Two upright air cylinders raise the head of a box taper, one in each column. At each side we need a piece that passes the piston rod's force to the head's carriage plate.

Datum: the carriage plate's upright outer face, on its centre line. The rod's axis is 44 mm out from it. The rod is 16 mm across, with a shoulder that bears upward and an M12 x 1.25 thread 24 mm long above it. Two thin nuts, 6 mm each, lock on top.

The column's wall is 83 mm out. Bearing blocks begin 38 mm to either side of the centre line. At assembly the head comes in sideways, plate first towards the rod's column, with the rod already standing there.

Each cylinder lifts with 754 N, and its brake can hold 880 N. Two go in each machine, so plan on 120 a year.

The rod is in place before the head arrives, so a closed hole won't do. The lug has a 13 mm slot, open at its outer end, that slides over the M12 thread from the side. Shoulder below and nuts above then clamp it.

It is a flat plate of S235, laser-cut and welded by its inner edge to the carriage. Thickness is 10 mm: with two 6 mm nuts that uses 22 of the thread's 24 mm. At 52 mm wide, it clears the bearing blocks by 12 mm each side.

The brake's 880 N is the worst load: 880 x 44 / (52 x 10² / 6 = 867 mm³) = 45 N/mm² at the weld.

The plate reaches 64 mm out, 20 past the rod's axis, so the nuts are backed on both sides of the slot. It stays 19 mm off the column's wall. The outer corners are rounded to 8 mm.

The model, in FreeCAD:

```python
"""Lift lug."""

import FreeCAD as App
import Part
from FreeCAD import Vector

HALF_W = 400
LIFT_ROD_D = 20
LIFT_ROD_N = 55
LIFT_CYL_N = 78
LIFT_BLOCK = dict(bore=LIFT_ROD_D, w=54, length=50, h=41, centre=21, holes=(40, 40), thread=6)  # SC20UU
CARRIAGE_Y = HALF_W + LIFT_ROD_N - LIFT_BLOCK["centre"]


def slot(a, b, w):
    """A slot face along y, with its end centres at a and b."""
    r = w / 2
    return Part.Face(Part.Wire([
        Part.Arc(Vector(a[0] - r, a[1], 0), Vector(a[0], a[1] - r, 0), Vector(a[0] + r, a[1], 0)).toShape(),
        Part.LineSegment(Vector(a[0] + r, a[1], 0), Vector(b[0] + r, b[1], 0)).toShape(),
        Part.Arc(Vector(b[0] + r, b[1], 0), Vector(b[0], b[1] + r, 0), Vector(b[0] - r, b[1], 0)).toShape(),
        Part.LineSegment(Vector(b[0] - r, b[1], 0), Vector(a[0] - r, a[1], 0)).toShape(),
    ]))


reach = HALF_W + LIFT_CYL_N - CARRIAGE_Y
lug = Part.makeBox(52, reach + 20, 10, Vector(-26, 0, 0))
corners = [e for e in lug.Edges
           if e.BoundBox.ZLength > 9 and e.CenterOfMass.y > reach]
lug = lug.makeFillet(8, corners)
lug = lug.cut(slot((0, reach), (0, reach + 40), 13).extrude(Vector(0, 0, 10)))

result = lug
Part.show(result)
```
